A robot thumb swivels on a shaft that carries up to 1.6 N m from a worm wheel to the thumb's bracket, and 500 are made a year by a shop that cannot harden or grind. Measured from the front face of the front bearing, the shaft passes through that bearing (5 mm bore, 0 to 4 mm), the bracket (4 to 16.9 mm), a second 5 mm bearing (16.9 to 21.9 mm) and the wheel (21.9 to 34.1 mm); bracket and wheel have D-shaped bores of 5.02 mm with the flat 1.92 mm from the axis, and two M3 set screws in the bracket, at 7.4 and 13.4 mm, press from the side opposite its flat. A third M3 set screw, in the wheel at 31.65 mm, presses from the side of the flat and keeps the wheel on the shaft. The shaft goes in from the front when bearings and bracket are in place, the wheel follows from the rear, and it must come out again for repair.

The shaft passes through both bearings and the bracket in one push from the front, so nothing behind its head may be thicker than 5 mm. It is turned from 42CrMo4 bar that is bought quenched and tempered, which needs no hardening afterwards, and is then blackened.

- **Head:** 6.8 mm across and 1 mm thick. It stops the shaft against the front bearing's inner ring without touching the outer one.
- **Driving flat:** 1.9 mm from the axis, from 4 mm to the end, so one cut serves bracket and wheel. The front bearing keeps a full round seat. The wheel's set screw stands on this flat, which clears those of wheel and bracket by only 0.02 mm. A burr that it raises can jam the wheel before a file reaches it, so the shaft as drawn may not come out for repair. A groove 3.5 mm wide and 0.3 mm deep must be milled across the flat, centred at 31.65 mm, for the screw to stand in; 4.1 mm of the shaft is left there.
- **Clamping flat:** on the opposite side, from 5.4 to 15.4 mm and 0.3 mm deep. The set screws press here and push the driving flat home without play. Their marks stay below the round surface, so the shaft can still be drawn out.

Across both flats 4.1 mm is left. Taken as a round bar of that size, it sees 16 × 1,600 / (π × 4.1³) = 118 MPa.

The part in CadQuery (millimetres):

```python
"""Swivel shaft."""

import cadquery as cq

FRONT_BEARING = (13, 4, 15)
SWIVEL_FLANGE = 1
WORM_X = -24
WHEEL_FACE = 5.5
WHEEL_HUB_L = 5
SWIVEL_SHAFT_D, SWIVEL_FLAT, SWIVEL_NOSE_D, SWIVEL_HEAD = 5, 1.9, 6.8, 1
POST_XS = (-49.4, -33.5)
BRACKET_SCREWS, CLAMP_FLAT = (-43, -37), 2.2  # they stand on a second flat, and press the shaft's driving flat against the bracket's

SHAFT_FROM = POST_XS[0] - SWIVEL_FLANGE
SHAFT_TO = WORM_X + WHEEL_FACE / 2 + WHEEL_HUB_L
CLAMP_FLAT_ENDS = (BRACKET_SCREWS[0] - 2 - SHAFT_FROM, BRACKET_SCREWS[1] + 2 - SHAFT_FROM)

shaft = (
    cq.Workplane("XY")
    .circle(SWIVEL_SHAFT_D / 2)
    .extrude(SHAFT_TO - SHAFT_FROM)
    .faces(">Z")
    .edges()
    .chamfer(0.3)
    .union(cq.Workplane("XY").circle(SWIVEL_NOSE_D / 2).extrude(-SWIVEL_HEAD))
)

# the driving flat, and the one for the bracket's screws
flats = (
    cq.Workplane("YZ")
    .moveTo(SWIVEL_FLAT, FRONT_BEARING[1])
    .rect(5 - SWIVEL_FLAT, SHAFT_TO - SHAFT_FROM - FRONT_BEARING[1], centered=False)
    .moveTo(-5, CLAMP_FLAT_ENDS[0])
    .rect(5 - CLAMP_FLAT, CLAMP_FLAT_ENDS[1] - CLAMP_FLAT_ENDS[0], centered=False)
    .extrude(5, both=True)
)

result = shaft.cut(flats)
```
